- Connects a tubular stay to the inside of a fan ring; three stays carry the motors in each ring.
- Datum: the ring's inner surface, on the stay's axis. The surface curves at 363.6 mm radius.
- The stay is a 16 × 1 mm aluminium tube that stops 14.6 mm short of the datum.
- A hollow M18 × 1 spigot comes through the ring's skin and reaches 9.4 mm past the datum.
- Motor wires in a 13.9 mm sleeve pass through the middle.
- During assembly the ring's skin slides over the finished hub and stays, so the end must first be able to retreat 1 mm.
- Load: 90 N across the stay, with 14 N·m of bending at the ring.
- Quantity: 12 a year.

Everything here is round and on one axis, so it is turned from 6061 bar in lengths of 32 mm.

The ring side is a 24 mm flange, 14 mm long, with an M18 × 1 thread 10.5 mm deep. That is deeper than the spigot reaches, so the flange pulls tight on the skin before the thread runs out. Under the 14 N·m the metal round the thread sees about 15 MPa.

The other side is a 20 mm sleeve with a 16.1 mm socket, where the tube is glued over 17.6 mm. The socket goes 1.1 mm deeper than the tube. Before the glue sets, the end can slide back to let the skin pass, and the spigot then draws it out again.

The narrowest bore is 14 mm, which clears the wire sleeve.

The part in CadQuery (millimetres):

```python
"""Stay end, drawn from the flange's face, with Z along the stay toward the hub. The flat face meets the curved skin at its rim, so Z = 0 lies 0.2 mm short of the datum."""

import math
import cadquery as cq

RING_D = 780
SKIN_T = 0.6
BOND = 0.1
LIP_D = 25
LIP_R = RING_D / 2 - SKIN_T - BOND - LIP_D / 2
BORE_R = LIP_R - LIP_D / 2 - BOND - SKIN_T
STAY_D = 16
STAY_WALL = 1
SLEEVE_D = 20
END_FLANGE, END_FLANGE_L, END_L, END_THREAD, END_THREAD_L, END_DRILL_L = 24, 14, 32, 18, 10.5, 12.5
END_SLACK = 1  # a stay end slides this far in to let the inner skin by, and its insert draws it out again before the glue sets
END_R = math.sqrt(BORE_R ** 2 - (END_FLANGE / 2) ** 2)
HUB_ROOM = 54
STAY_L = 322
LEAD_IN = 0.5

STAY_BORE, STAY_SEAT, STAY_START = STAY_D - 2 * STAY_WALL, STAY_D + 0.1, HUB_ROOM / 2
END_SHOULDER = round(END_R - STAY_START - STAY_L - END_SLACK - BOND, 1)

# Half section: diameter, z
outline = [
    (END_THREAD, 0),
    (END_FLANGE, 0),
    (END_FLANGE, END_FLANGE_L),
    (SLEEVE_D, END_FLANGE_L),
    (SLEEVE_D, END_L),
    (STAY_SEAT, END_L),
    (STAY_SEAT, END_SHOULDER),
    (STAY_BORE, END_SHOULDER),
    (STAY_BORE, END_DRILL_L),
    (END_THREAD - 1, END_DRILL_L),
    (END_THREAD - 1, END_THREAD_L),
    (END_THREAD, END_THREAD_L),
]

result = (
    cq.Workplane("XZ")
    .polyline([(d / 2, z) for d, z in outline])
    .close()
    .revolve(360, (0, 0, 0), (0, 1, 0))
    .edges(cq.selectors.RadiusNthSelector(-1))
    .edges(">Z")
    .chamfer(1)
    .faces(">Z")
    .edges()
    .chamfer(LEAD_IN)
)
```
